Under its sleeve, a figure's forearm is only two flat metal side plates. Something must fill the sleeve out to the shape of an arm, on both sides of each forearm.

Measured from the forearm's middle line:
- Each plate's outer face is at 31 mm; the plate is 18 to 23 mm wide here, with a slot 9 mm wide along its middle that ends 78 mm below the elbow.
- The plates run from 15 mm above the elbow to 118 mm below it, with screw heads on their outer faces above and below the length to be filled.
- The sleeve's inside is an oval: 47 to 49 mm to the side, 39 to 41 mm in front, and more behind.
- The length to be filled runs from 52 to 82 mm below the elbow.
- The sleeve is thin lined satin; edges must not show through, and a visitor's grip must not feel metal.
- The sleeve's back half is fastened to the filler with hook-and-loop tape, so that it comes off for service.
- It moves with the arm, so it should weigh next to nothing.
- 24 figures a year, two forearms each.

A moulded filler would need a tool and would cover more than the sleeve needs. Short ribs of soft foam hold the cloth out just as well, and can be laser-cut from 12 mm sheet.

Each pad is a segment of a circle. Its straight side is 57 mm long, but the plate backs only the middle of it: there the glue holds on two strips, 5 to 7 mm wide, beside the slot, and past each edge of the plate on 10 mm of the foam frame described below. Its curve stands 17 mm proud and reaches 48.2 mm from the middle. Except near the upper end, that is up to about 1.3 mm beyond the sleeve's inside, so the cloth lies lightly on the foam and does not flap. Toward the front the corner stays just short of the sleeve. The tape sits on the rear half of the curve, where the soft foam yields by the tape's thickness.

Two pads with a 6 mm gap fill the 30 mm length. The outline is symmetrical, so one shape serves the inner and outer side of both arms: four a forearm, eight a figure.

The pads alone would not keep metal from a visitor's grip. A hand is some 80 mm broad and the pads cover 30 mm, so beside them the fingers would press the satin on to bare plate and screw heads. So each plate also has a cover of soft foam, two a forearm and four a figure. It lies 10 mm thick on the rest of the outer face, from 15 mm above the elbow to 118 mm below it, and over the screw heads. The 6 mm gap between the pads is too narrow for a finger.

Foam so thick would not stay folded round the edge of a 5 mm plate. The cover is therefore glued up from three layers of 5 mm sheet, laser-cut like the pads. The first is a frame round the plate, which guards its edges with 10 mm of foam, under the pads too. It ends level with the plate's inner face, clear of the upper arm that turns between the plates. The outermost layer is 5 mm narrower all round, because the sleeve curves in there; only near the wrist do its corners press on the satin, by about 1 mm. With its two pads a cover has 78 cm³ of foam, about 2.3 g at 30 kg/m³.

Both pads are glued to the frame, so that pads and cover go on the plate as one piece. Under the pads it is glued to the plate; above and below them double-sided tape holds it, so that either end peels back from the screws. The tape leaves out the large screw head in the elbow's axis on the inner plate: it stays with the upper arm while the plate turns round it.

The model, in FreeCAD, is this one piece, drawn flat as it is before it lies over the screw heads:

```python
"""A forearm plate's foam cover with its two pads, glued up as one piece. The origin is on the forearm's middle line, level with the upper pad's upper face; +x points out to the side, +z up toward the elbow."""

import math
import FreeCAD as App
import Part
from FreeCAD import Vector

MEDIUM_DEEP, MEDIUM_HIGH = 40, 6
CHEEK = 5
PAD_T = 12
FORE_IN = MEDIUM_DEEP / 2 + MEDIUM_HIGH
flat = FORE_IN + CHEEK
wide = 48.2
deep = 39
ELBOW = 52  # above the upper pad's upper face
PADDED = 30  # the length of both pads with their gap
LAYER, LAP = 5, 10  # the cover's sheet, and how far it reaches past the plate's edges


def plate_outline(grow):
    """The side plate's outline, so much larger all round; the elbow is at its origin."""
    r = 15 + grow
    low = 2 * math.atan(6 / 84)  # the round end runs this far below the elbow before it meets the sloping sides
    y, z = r * math.cos(low), -r * math.sin(low)
    arc = Part.Arc(Vector(0, -y, z), Vector(0, 0, r), Vector(0, y, z)).toShape()
    sides = Part.makePolygon([
        Vector(0, y, z),
        Vector(0, 9 + grow, -84),
        Vector(0, 9 + grow, -118 - grow),
        Vector(0, -9 - grow, -118 - grow),
        Vector(0, -9 - grow, -84),
        Vector(0, -y, z),
    ])
    return Part.Face(Part.Wire([arc] + sides.Edges))


def plate(x, thick, grow):
    return plate_outline(grow).extrude(Vector(thick, 0, 0)).translated(Vector(x, 0, ELBOW))


half = 0.95 * deep * math.sqrt(1 - (flat / wide) ** 2)
pad_arc = Part.Arc(Vector(flat, -half, 0), Vector(wide, 0, 0), Vector(flat, half, 0)).toShape()
pad_back = Part.LineSegment(Vector(flat, half, 0), Vector(flat, -half, 0)).toShape()
pad = Part.Face(Part.Wire([pad_arc, pad_back])).extrude(Vector(0, 0, -PAD_T))

# the frame and the layer on it, the narrower outermost layer, and the plate's own room
cover = plate(flat - CHEEK, 2 * LAYER, LAP)
cover = cover.fuse(plate(flat + LAYER, LAYER, LAP - LAYER))
cover = cover.cut(plate(flat - CHEEK, CHEEK, 0))
cover = cover.cut(Part.makeBox(4 * LAYER, 60, PADDED, Vector(flat, -30, -PADDED)))  # room for both pads
cover = cover.multiFuse([pad, pad.translated(Vector(0, 0, PAD_T - PADDED))])  # glued to the frame

result = cover.removeSplitter()
Part.show(result)
```
